Inside a turntable's housing two ball bearings share one straight 22 mm seat, 49 mm long, with a lip at its upper end and a screwed-on plate at its lower end. The upper bearing is 6 mm wide and the lower one 7 mm. Something must keep their outer rings apart.

The inner rings, up to 13.8 mm across, turn with a 10 mm spindle and mustn't be touched. When someone tugs the turntable upward, up to 100 N passes from the lower outer ring to the upper one. The plate must never squeeze the bearings, even at their full width; they may also be 0.12 mm narrower each. Keep the total float under 0.5 mm. 150 a year.

The seat leaves 49 − 6 − 7 = 36 mm between the bearings. I make the spacer 35.85 mm long: with full-width bearings 0.15 mm of play is left, so the plate can't squeeze them, and with the narrowest ones it grows to 0.39 mm, still inside the limit. That is for exact lengths, and a general tolerance of ±0.3 mm would break both limits. So the drawings must hold the spacer's length and the seat's to ±0.05 mm each; the play then stays between 0.05 and 0.49 mm.

It is a plain ring, turned and drilled from 6061 bar and faced to length, as the length is the only size that matters much. The outside is 21.8 mm, so it slides into the 22 mm seat without force.

The 19 mm bore stays 2.6 mm clear of the larger inner ring all round and far from the spindle. That leaves a 1.4 mm wall with about 90 mm² of section; a 100 N tug gives 1.1 MPa. Small chamfers on the outer edges ease it in.

CAD program (CadQuery, mm):

```python
"""Carousel sleeve."""

import cadquery as cq

HOUSING_L = 40
SPIGOT_L = 10
SEAT_D = 22
LIP_T, END_PLAY = 1, 0.15
BEARINGS = {"608": (8, 12.5, 22, 7), "6900": (10, 13.8, 22, 6)}


SLEEVE_L = HOUSING_L + SPIGOT_L - LIP_T - BEARINGS["608"][3] - END_PLAY
outside = SEAT_D - 0.2
bore = 19
length = SLEEVE_L - BEARINGS["6900"][3]

spacer = (
    cq.Workplane("XY")
    .circle(outside / 2)
    .circle(bore / 2)
    .extrude(length)
    .edges(cq.selectors.RadiusNthSelector(-1))
    .chamfer(0.3)
)

result = spacer
```
